Design the flywheel of a small hot-air engine; it is also the crank for the power piston. Datum: its inner end, facing the bearing.

The shaft is 3.98 mm with a flat 1.6 mm from its axis, between 0.9 and 4.9 mm from the datum, for an M2.5 x 5 set screw. The bearing's turning inner ring is 5.2 mm across; everything outside it stands still. The crank pin is an M1.6 x 5 screw through a bush 1.8 mm long, which must seat 7.4 mm from the datum at 8 mm radius, opposite the flat.

Another wheel on the shaft has 3.5 kg·mm². Together they must store 35 mJ at 1,000 rpm. A moving fork comes within 29 mm of the axis. Users flick the rim with a finger. 3,000 a year, indoors.

Storing 35 mJ at 105 rad/s takes 6.4 kg·mm², so this wheel must give at least 2.9. An aluminium 6061 disc 39.5 mm across and 7 mm thick gives about 4.1, and 42 mJ with the other wheel. It stays 9 mm clear of the fork.

Bore, rim and inner face are turned in one chucking so that the wheel runs true. A boss 5.1 mm across and 0.4 high touches only the bearing's inner ring. The outer face has a milled recess 2 mm deep between 19.5 and 30 mm diameter; the hub inside it carries the M1.6 thread, 4 mm deep, at 8 mm radius.

The set screw enters from the rim, opposite the pin. Its thread starts only 8 mm from the axis, so the hole outside that is opened to 3.2 mm to let the tap's shank pass.

CAD program (FreeCAD, mm):

```python
"""Flywheel."""

from math import radians, tan
import FreeCAD as App
import Part
from FreeCAD import Vector

PITCH = {1.6: 0.35, 2: 0.4, 2.5: 0.45, 3: 0.5, 4: 0.7}
EDGE = 0.3  # broken edge of turned pieces
SHAFT_D = 4
THROW = 8
WHEEL_D, RECESS_D, RECESS_DEPTH, HUB_D = 39.5, 30, 2, 19.5
WHEEL_T = 7.4
BOSS_D = 5.1
BOSS_H = 0.4
SET_M = 2.5
SET_SEAT = 8
WHEEL_SET_Z = 2.9
TAP_ROOM = 3.2  # the flywheel's deep hole clears the tap's shank
PIN_M = 1.6
PIN_TAP = 4


def tapped(m, depth):
    """A blind thread down from z = 0, drilled two pitches deeper."""
    core = m - PITCH[m]
    drill_depth = depth + 2 * PITCH[m]
    tip = core / 2 / tan(radians(59))
    thread = Part.makeCylinder(m / 2, depth, Vector(0, 0, -depth))
    drill = Part.makeCylinder(core / 2, drill_depth, Vector(0, 0, -drill_depth))
    point = Part.makeCone(0, core / 2, tip, Vector(0, 0, -drill_depth - tip))
    return thread.multiFuse([drill, point])


def crank_holes(set_z, access_d):
    """What the wheel has cut out: the shaft's bore, the crank pin's thread and the set screw's hole opposite."""
    bore = Part.makeCylinder(SHAFT_D / 2, WHEEL_T)
    pin_hole = tapped(PIN_M, PIN_TAP).translated(Vector(THROW, 0, WHEEL_T))
    set_hole = Part.makeCylinder(SET_M / 2, SET_SEAT, Vector(0, 0, set_z), Vector(-1, 0, 0))
    # runs out past the rim
    access = Part.makeCylinder(
        access_d / 2, WHEEL_D / 2, Vector(-SET_SEAT, 0, set_z), Vector(-1, 0, 0)
    )
    return bore.multiFuse([set_hole, access, pin_hole])


holes = crank_holes(WHEEL_SET_Z, TAP_ROOM)
boss = Part.makeCylinder(BOSS_D / 2, BOSS_H)
recess_floor = Vector(0, 0, WHEEL_T - RECESS_DEPTH)
recess = Part.makeCylinder(RECESS_D / 2, RECESS_DEPTH, recess_floor).cut(
    Part.makeCylinder(HUB_D / 2, RECESS_DEPTH, recess_floor)
)

wheel = Part.makeCylinder(WHEEL_D / 2, WHEEL_T - BOSS_H, Vector(0, 0, BOSS_H))
rim_edges = [e for e in wheel.Edges if isinstance(e.Curve, Part.Circle)]
wheel = wheel.makeChamfer(EDGE, rim_edges)
wheel = wheel.fuse(boss).cut(recess)
recess_edges = [
    e
    for e in wheel.Edges
    if isinstance(e.Curve, Part.Circle)
    and abs(e.Curve.Center.z - WHEEL_T) < 1e-5
    and e.Curve.Radius < RECESS_D / 2 + EDGE
]
wheel = wheel.makeChamfer(EDGE, recess_edges)
wheel = wheel.cut(holes)

result = wheel
Part.show(result)
```
